A motor and its wires lie in a prosthetic thumb, open at the back. Service staff must reach them, yet no screw should show in use.

Datum: the thumb's bend axis; x to the tip, y to the pad (mm).

- The opening lies in the plane y = -15, from x = 12 to 56. The thumb's skin goes on beyond x = 56 as a hollow tip with a 1.7 wall.
- Motor: 12 diameter, axis y = -11.2, ending at x = 55. Its wires run over its back.
- Holes for 1.7 tapping screws, head 3.2: x = 19, z = ±7.7.
- A rubber sleeve 1.2 thick covers the thumb up to x = 26. It has an inner bead 0.8 high and 1.6 wide at its edge, and rolls back for service.
- The skin's back is at y = -23.5 under the sleeve and about -21.5 at x = 56.
- No grip load; knocks and sweat only.
- Yearly need: 300.

With only knocks to take, the cover can be a thin skin. Sintered PA12 gives it the thumb's curve with bosses in one piece, and paint matches it to the thumb.

Both screws are at the rear, under the sleeve, so the front end needs another hold. A tongue 5 mm wide reaches about 2 mm under the hollow tip. The cover is laid on 2.5 mm to the rear, slides forward to hook in, and is then screwed down. It ends 0.2 mm short of the tip's edge.

The wall is 1.7 mm and leaves room over the motor for its wires. Under the sleeve the neck starts 3 mm thick, as it is cut back by 1.25 mm for the rubber and by 1.9 mm for the bead. That leaves 1.75 mm, and 1.1 mm under the bead. The screw heads sink into 3.5 mm wells and clamp on 1 mm of nylon, so nothing presses on the sleeve. Each well is open to the neck's side, 3.5 mm wide and down to its floor at y = -16. A round well would leave an outer wall there only 0.2 mm thick at the floor, running out to a feather edge 0.6 mm above it, and that can't be sintered soundly.

The model, in CadQuery:

```python
"""Thumb cover."""

import math
import cadquery as cq

THUMB = [  # from the bend axis along the thumb, Y toward its pad
    (12, -23.5, 1.5, -11.5, 11.5, (2.4, 2.4), -11),
    (26, -23.5, 1.5, -11.5, 11.5, (2.4, 2.4), -11),
    (42, -22, -1, -10, 10, (2.4, 2.3), -11.5),
    (55, -21.5, -1.5, -9.7, 9.7, (2.5, 2.2), -11.5),
    (64, -18.5, 1, -10, 10, (2.6, 2.1), -9),
    (71, -15.5, 2.5, -9.5, 9.5, (2.5, 2.1), -6.5),
]
THUMB_LENGTH, THUMB_DROOP = 82, 0.3
CUFF_FROM, CUFF_TO = 22, 26  # along the thumb
SLEEVE_WALL = 1.2
SLEEVE_BEAD = 0.7
BEAD_WIDTH = 1.6
NECK_WALL = 3
THUMB_WALL, COVER_Y, COVER_END, COVER_SCREW = 1.7, -15, 56, (19, 7.7)


def polar(radius, angle):
    return radius * math.cos(math.radians(angle)), radius * math.sin(math.radians(angle))


def outline(y0, y1, z0, z1, back, palm, mid, count):
    """Evenly spaced points (y, z) round a superellipse, from the middle of its palm side."""
    fine = []
    for k in range(721):
        c, s = polar(1, k / 2)
        power, high = (2 / palm, y1 - mid) if c > 0 else (2 / back, y0 - mid)
        fine.append((mid + high * abs(c) ** power, (z0 + z1) / 2 + (z1 - z0) / 2 * math.copysign(abs(s) ** power, s)))
    run = [0]
    for a, b in zip(fine, fine[1:]):
        run.append(run[-1] + math.dist(a, b))
    points = []
    for k in range(count):
        s = run[-1] * k / count
        i = sum(r <= s for r in run) - 1
        t = (s - run[i]) / (run[i + 1] - run[i])
        points.append(tuple(a + (b - a) * t for a, b in zip(fine[i], fine[i + 1])))
    return points


def inset(points, wall):
    ways = [(b[0] - a[0], b[1] - a[1]) for a, b in zip(points[-1:] + points[:-1], points[1:] + points[:1])]
    return [(y - wall * dz / math.hypot(dy, dz), z + wall * dy / math.hypot(dy, dz)) for (y, z), (dy, dz) in zip(points, ways)]


def hoop(points):
    """A closed spline through the points, in two halves."""
    p, half = [cq.Vector(*q) for q in points] * 2, len(points) // 2

    def way(k):
        return ((p[k + 1] - p[k - 1]) * 8 - (p[k + 2] - p[k - 2])) * (1 / 12)

    return cq.Wire.assembleEdges([
        cq.Edge.makeSpline(p[k:k + half + 1], tangents=[way(k), way(k + half)], parameters=list(range(half + 1)), scale=False)
        for k in (0, half)
    ])


def row_at(rows, x):
    """The row at x, on curves that pass through the given rows and never overshoot them."""
    flat = [(*r[:5], *r[5], r[6]) for r in rows]
    rates = [[(v - u) / (b[0] - a[0]) for u, v in zip(a, b)] for a, b in zip(flat, flat[1:])]
    slopes = [rates[0], *([2 * p * q / (p + q) if p * q > 0 else 0 for p, q in zip(a, b)] for a, b in zip(rates, rates[1:])), rates[-1]]
    k = min(max(sum(r[0] <= x for r in flat) - 1, 0), len(flat) - 2)
    h = flat[k + 1][0] - flat[k][0]
    t = (x - flat[k][0]) / h
    return [(1 + 2 * t) * (1 - t) ** 2 * a + t * (1 - t) ** 2 * h * p + t * t * (3 - 2 * t) * b + t * t * (t - 1) * h * q
            for a, b, p, q in zip(flat[k], flat[k + 1], slopes[k], slopes[k + 1])]


def thumb_body(wall=0, step=4, count=24):
    """A smooth solid along X through the thumb's rows, less a wall, with a domed far end."""
    start, end = THUMB[0][0], THUMB[-1][0]
    steps = round((end - start) / step)
    cuts = [row_at(THUMB, start + (end - start) * k / steps) for k in range(steps + 1)]
    hoops = [[(x, y, z) for y, z in inset(outline(*sizes, count), wall)] for x, *sizes in cuts]
    x, _, _, z0, z1, _, _, mid = cuts[-1]
    last, centre = hoops[-1], (z0 + z1) / 2
    for angle in (18, 36, 52, 66, 77, 85):
        size, ahead = polar(1, angle)
        ahead *= THUMB_LENGTH - end - wall
        hoops.append([(x + ahead, mid + THUMB_DROOP * ahead + (y - mid) * size, centre + (z - centre) * size) for _, y, z in last])
    return cq.Workplane(obj=cq.Solid.makeLoft([hoop(h) for h in hoops]))


def block(x0, x1, y0, y1, z0, z1):
    return cq.Workplane(origin=(x0, y0, z0)).box(x1 - x0, y1 - y0, z1 - z0, centered=False)


def neck_band(outer, inner, x0, x1):
    """A band round the thumb's neck, between two depths under its skin."""
    wires = [hoop([(x0, y, z) for y, z in inset(outline(*row_at(THUMB, CUFF_FROM)[1:], 24), depth)]) for depth in (outer, inner)]
    return cq.Workplane(obj=cq.Solid.extrudeLinear(wires[0], wires[1:], cq.Vector(x1 - x0, 0, 0)))


# the hollow inside, less the bosses for the cover's screws
room = thumb_body(THUMB_WALL).cut(neck_band(0, NECK_WALL, 0, CUFF_TO + 2))
for side in (1, -1):
    room = room.cut(block(COVER_SCREW[0] - 2.6, COVER_SCREW[0] + 2.6, -25, -9, *sorted((side * 4.9, side * 2 * COVER_SCREW[1]))))

# a grooved neck under the sleeve
shell = (
    thumb_body()
    .cut(neck_band(-1, SLEEVE_WALL + 0.05, 0, CUFF_TO))
    .cut(neck_band(-1, SLEEVE_WALL + SLEEVE_BEAD, CUFF_TO - BEAD_WIDTH - 0.3, CUFF_TO))
    .cut(room)
)

tongue = (
    block(COVER_END - 4, COVER_END + 2, -25, COVER_Y - 1, -2.5, 2.5)
    .intersect(thumb_body(THUMB_WALL + 0.15))
    .cut(thumb_body(THUMB_WALL + 1.1))
)

# wells for the screw heads, open to the neck's sides
wells = (
    cq.Workplane("XZ", origin=(0, COVER_Y - 1, 0))
    .pushPoints([(COVER_SCREW[0], side * 1.5 * COVER_SCREW[1]) for side in (1, -1)])
    .slot2D(COVER_SCREW[1] + 3.5, 3.5, 90)
    .extrude(8)
)
screw_holes = (
    cq.Workplane("XZ", origin=(0, COVER_Y, 0))
    .pushPoints([(COVER_SCREW[0], side * COVER_SCREW[1]) for side in (1, -1)])
    .circle(1.9 / 2)
    .extrude(2)
)

cover = (
    shell
    .intersect(block(0, COVER_END - 0.2, -30, COVER_Y, -15, 15))
    .union(block(COVER_END - 3.8, COVER_END - 1, -20.6, -19.2, -2, 2))
    .union(tongue)  # hooks under the thumb's hollow tip
    .cut(wells)
    .cut(screw_holes)
)

result = cover
```
